Water reaches a fire nozzle swirling from several bends, and two flat plates crossed at right angles are to calm it. Design the second plate, 100 a year. They stand in a stainless cone whose bore narrows evenly from 100 mm, 3 mm from its wide end, to 68 mm, 80 mm from that end. The two are put together outside, slid in from the wide end and welded to the cone. The first is 1.52 mm thick, spans the bore from 8 to 68 mm, and is slotted from its narrow end to half its length. 60 l/s flows past, and the parts stay wet.

To split the flow into four quarters, the plate has to span the bore along the same 60 mm as its partner. That makes it a trapezium, 97.8 mm wide at 8 mm from the cone's end and 72.9 mm at 68. It stands 0.05 mm off the wall on each side, close enough to weld.

Its slot starts at the wide end and runs 30 mm to the middle, so it slides over the first plate from that plate's narrow end, and both end up level. The slot is 1.72 mm wide, 0.1 mm clear on each face. I use the same 1.52 mm sheet: at the narrow end the crossed pair blocks only about 5% of the bore. Stainless 304 welds to the cone and doesn't rust in the wet. The outline is flat, so one laser cut finishes it.

The part in OpenSCAD (millimetres):

```openscad
// Front vane.

$fn = 96;

TUBE_D = 108;
TUBE_WALL = 4;
WAY_R = TUBE_D / 2 - TUBE_WALL;
VANE_T = 1.52;
VANE_FROM = 8;
VANE_TO = 68;
CONE_FROM = 3;
CONE_TO = 80;
CONE_END_R = 34;

slot_from_wide_end = true;

eps = 0.01;

function edge(z) = WAY_R + (CONE_END_R - WAY_R) * (z - CONE_FROM) / (CONE_TO - CONE_FROM) - 0.05;

module vane_outline(slot_from_wide_end) {
    slot = VANE_T / 2 + 0.1;
    middle = (VANE_FROM + VANE_TO) / 2;

    difference() {
        polygon([
            [-edge(VANE_FROM), VANE_FROM],
            [edge(VANE_FROM), VANE_FROM],
            [edge(VANE_TO), VANE_TO],
            [-edge(VANE_TO), VANE_TO]
        ]);
        translate([-slot, slot_from_wide_end ? VANE_FROM - eps : middle])
            square([2 * slot, (VANE_TO - VANE_FROM) / 2 + eps]);
    }
}

linear_extrude(height = VANE_T)
    vane_outline(slot_from_wide_end);
```
